A hooked tension spring holds a brake lever over centre on a hand truck. Both its ends need an anchor, and one part should serve for both.
- Anchor one screws into an M8 thread through an 18 mm aluminium bracket.
- Anchor two passes an 8.4 mm hole in the lever, 5 mm thick, and takes an M8 nut 6.8 mm high behind it.
- The lever's face stands 6.2 mm further out than the bracket's, on the side where the spring lies.
- The spring must pull square to both anchors, in a plane 19 mm from the bracket. Its hooks are of 2 mm wire and its pull is up to 140 N.
- The lever comes to rest against the side of the bracket's anchor, 50 mm from the lever's pivot. A foot presses it there, on a pedal 75 mm from the pivot.

Quantity: 8,000 a year. Wet stairwells and road dirt are normal.

Almost everything about this piece is round, so it is turned from 11SMnPb30 bar, which cuts quickly at 8,000 a year, and zinc plated.

The body is 10 mm thick and 23.5 mm long, with a shoulder that seats on bracket or lever. The M8 thread is 14 mm long: enough for the lever's 5 mm and the whole nut, and it stays inside the bracket.

To serve both places it has two hook grooves, 19 and 12.8 mm from the shoulder. The difference is the 6.2 mm between the two faces, so the spring pulls square. The grooves are 2.5 mm wide for the 2 mm wire.

The weakest section is the thread relief, 6.3 mm across. There the spring's moment is 140 N × 19 mm = 2.7 N m, or about 108 MPa. On the bracket the foot adds to it: 700 N on the pedal presses the lever on the post with 700 N × 75 / 50 = 1,050 N. The middle of the lever's thickness is 3.7 mm from the shoulder, so that is 3.9 N m, or about 158 MPa. Even if both bent the post the same way, it would see about 266 MPa, and drawn 11SMnPb30 yields at about 400 MPa. A slot 1.5 mm wide in the free end lets a screwdriver run it in.

CAD program (build123d, mm):

```python
"""Spring post."""

from build123d import *

BRAKE_T = 5
BRAKE_GAP = 1.2
POST_D, POST_L, POST_GROOVE, POST_THREAD, POST_SLOT = 10, 23.5, 19, 14, 1.5


def outline(points, plane=Plane.XY):
    """A sketch through corners (x, y) or (x, y, radius)."""
    clockwise = sum(a[0] * b[1] - a[1] * b[0] for a, b in zip(points, [*points[1:], points[0]])) < 0
    with BuildSketch(plane) as sketch:
        Polygon(*[p[:2] for p in points[::-1 if clockwise else 1]], align=None)
        for x, y, radius in (p for p in points if len(p) > 2 and p[2]):
            fillet(sketch.vertices().sort_by_distance((x, y, 0))[0], radius)
    return sketch.sketch


def turned(points):
    """The half section (r, z) of a round piece."""
    return outline(points, Plane.XZ)


def solid_round(profile):
    """The half section of a shaft, from its outside (r, z)."""
    return turned([(0, profile[0][1]), *profile, (0, profile[-1][1])])


def post_profile():
    r = POST_D / 2
    return [(3.2, -POST_THREAD), (4, -POST_THREAD + 0.8), (4, 0), (r, 0), (r, POST_L - 0.5), (r - 0.5, POST_L)]


HOOK_SEATS = POST_GROOVE, POST_GROOVE - BRAKE_GAP - BRAKE_T  # one for the post on the bracket, one for that on the lever, so the spring pulls square
POST_GROOVES = [(3.15, -2.5, 0), *[(3, z - 1.25, z + 1.25) for z in HOOK_SEATS]]  # thread relief, seats for the spring's hook


def grooves(rows, outside=50):
    """Square grooves (root radius, from z, to z) in a shaft."""
    return [Solid.revolve(turned([(r, a), (outside, a), (outside, b), (r, b)]).face(), 360, Axis.Z) for r, a, b in rows]


with BuildPart() as part:
    revolve(solid_round(post_profile()))
    add(grooves(POST_GROOVES), mode=Mode.SUBTRACT)
    with Locations((0, 0, POST_L)):
        Box(2 * POST_D, POST_SLOT, 2 * POST_SLOT, mode=Mode.SUBTRACT)

result = part.part
```
